In a joint brake, a loose star wheel is squeezed between two friction linings and slips at about 1.8 Nm. Please design the carrier for one lining; each brake uses two, which makes 360 a year.

The carrier must turn with the shaft but slide along it. The shaft is 23 mm across with two flats 21.4 mm apart. The lining is a ring of 32 x 40 mm, bonded on. A wave spring of 27 x 35 mm presses one carrier with 160 N; the other rests on a shaft shoulder of 25 mm. When the brake falls in, a locking pin comes to 20.8 mm from the axis beside the carrier, and must not touch it. Up to 2.5 mm of height is free for each. Each carries half of the torque, at most 1.1 Nm. It runs dry.

The force enters the carrier nearer the axis than it leaves, so it must stay flat under bending. I take a 2 mm disc of hard 301 spring steel, cut by laser and deburred; a flat profile needs no other shaping.

On the shoulder side, 160 N spread round a 24 mm circle is 2.1 N/mm. It acts 6 mm from the lining's middle. No edge of the disc is clamped, so it dishes as a whole, and the stress runs round the hole: 6 x 160 N x 6 mm / (2π x 2² x 11.6 x ln(20/11.6)) is about 36 MPa, which is little for hard 301. The disc tilts by 0.0022, or 0.01 mm over the lining's width of 4 mm. A new lining therefore bears on its inner edge until it is bedded in, and the 1.8 Nm is worked out for that edge. The outside is 40 mm, flush with the lining and 0.8 mm short of the locking pin.

The hole copies the shaft: 23.2 mm round, with two flats 21.6 mm apart. The 0.1 mm of play each side lets the disc slide under the spring, while the flats carry the torque. The disc needs no key or cross hole in the shaft.

The model, in FreeCAD:

```python
"""Large thrust washer."""

import math

import FreeCAD as App
import Part
from FreeCAD import Vector


class Large:
    """Joint module of base, shoulder and elbow. z runs from the seam to the cap, x to the side port."""

    star_seat_r = 11.5
    star_hub_r, thrust_t, flats = 20, 2, 21.4


j = Large

seat_r = j.star_seat_r + 0.1
flat_y = (j.flats + 0.2) / 2
flat_x = math.sqrt(seat_r**2 - flat_y**2)

a = Vector(flat_x, -flat_y, 0)
b = Vector(flat_x, flat_y, 0)
c = Vector(-flat_x, flat_y, 0)
d = Vector(-flat_x, -flat_y, 0)
outline = Part.Wire([
    Part.Arc(a, Vector(seat_r, 0, 0), b).toShape(),
    Part.LineSegment(b, c).toShape(),
    Part.Arc(c, Vector(-seat_r, 0, 0), d).toShape(),
    Part.LineSegment(d, a).toShape(),
])
hole = Part.Face(outline).extrude(Vector(0, 0, j.thrust_t))

piece = Part.makeCylinder(j.star_hub_r, j.thrust_t).cut(hole)

result = piece
Part.show(result)
```
